The lower electrode of a semi-dry blotter is the positive one. It carries 320 mA for two hours at a time into wet paper, 200 x 200 mm, soaked in buffer with methanol. It mustn't dissolve.

Datum: centre of its underside, y to the rear. It's taped down inside a 210 mm square opening in a frame, and sealant fills the gap at the edge. The frame's underside is 1 mm below the datum. At x -87 the opening has a gate 16 mm wide that reaches to y -110, and below the frame runs a channel of the same width, as far as y -128.5, its floor 4.5 mm below the datum. Current arrives at an M4 stud at (-87, -121), with a 9 mm washer above and a nut below. Sealant fills the channel as far as y -113 and should get all round whatever lies there. 300 a year.

A positive plate in buffer corrodes if it's steel, so this is titanium grade 2, 0.91 mm thick, with about 2 µm of platinum on the working face and tab. At 207 mm square it covers the paper and leaves a 1.5 mm seam all round for sealant.

The plate makes its own terminal. A tab 10 mm wide runs out to the stud, so there is no extra joint under the sealant. It has to pass below the frame, so it steps down 3.5 mm at 30°, nearly all of it within the gate. That puts its top 1.6 mm under the frame and its underside 1 mm above the channel's floor, with room for sealant on both sides. The 4.5 mm hole leaves 5.5 x 0.91 = 5 mm² of metal, ample for 0.32 A, and the washer lands on flat metal beyond the bend.

It's laser-cut, joggled on the brake, then blasted, etched and coated, so the bending comes before the platinum.

CAD program (OpenSCAD, mm):

```openscad
// Anode.

$fn = 96;

PLATE_T = 0.91;
ANODE = 207; // a seam of silicone fills the gap to the frame
PLATE_R = 1;
ANODE_PIN = [-87, -121]; // centre of the M4 stud
ANODE_TAB_W = 10;
ANODE_TAB_R = 3;
JOGGLE = 3.5; // the anode's tab steps down and passes under the frame
JOGGLE_ANGLE = 30;
JOGGLE_R = 2;
M4_CLEAR = 4.5;
JOGGLE_SETBACK = (JOGGLE_R + PLATE_T / 2) * tan(JOGGLE_ANGLE / 2);
JOGGLE_RUN = JOGGLE / tan(JOGGLE_ANGLE);
ANODE_TAB_END = ANODE_PIN[1] - ANODE_TAB_W / 2;
eps = 0.01;

function arc(centre, r, from, to, steps = 8) =
    [for (i = [0:steps]) let (a = from + (to - from) * i / steps) centre + r * [cos(a), sin(a)]];

module anode_outline() {
    offset(r = PLATE_R) square(ANODE - 2 * PLATE_R, center = true);
}

// side view of the tab, y across and z up
module joggle_profile() {
    knee = -ANODE / 2 - JOGGLE_SETBACK;
    upper = [-ANODE / 2, -JOGGLE_R]; // bend centres
    lower = [knee - JOGGLE_RUN - JOGGLE_SETBACK, PLATE_T - JOGGLE + JOGGLE_R];
    outer_r = JOGGLE_R + PLATE_T;

    polygon(concat(
        [[0, PLATE_T]],
        arc(upper, outer_r, 90, 90 + JOGGLE_ANGLE),
        arc(lower, JOGGLE_R, 270 + JOGGLE_ANGLE, 270),
        [[ANODE_TAB_END - eps, PLATE_T - JOGGLE], [ANODE_TAB_END - eps, -JOGGLE]],
        arc(lower, outer_r, 270, 270 + JOGGLE_ANGLE),
        arc(upper, JOGGLE_R, 90 + JOGGLE_ANGLE, 90),
        [[0, 0]]
    ));
}

// plan view of the tab, with its end corners rounded and the terminal hole
module tab_outline() {
    difference() {
        hull() {
            for (side = [-1, 1])
                translate([ANODE_PIN[0] + side * (ANODE_TAB_W / 2 - ANODE_TAB_R), ANODE_TAB_END + ANODE_TAB_R])
                    circle(ANODE_TAB_R);
            translate([ANODE_PIN[0] - ANODE_TAB_W / 2, -1])
                square([ANODE_TAB_W, 1]);
        }
        translate(ANODE_PIN) circle(M4_CLEAR / 2);
    }
}

module terminal_tab() {
    intersection() {
        translate([ANODE_PIN[0], 0, 0])
            rotate([90, 0, 90])
                linear_extrude(ANODE_TAB_W + 2 * eps, center = true)
                    joggle_profile();
        translate([0, 0, -JOGGLE - 1])
            linear_extrude(JOGGLE + PLATE_T + 2)
                tab_outline();
    }
}

union() {
    linear_extrude(PLATE_T) anode_outline();
    terminal_tab();
}
```
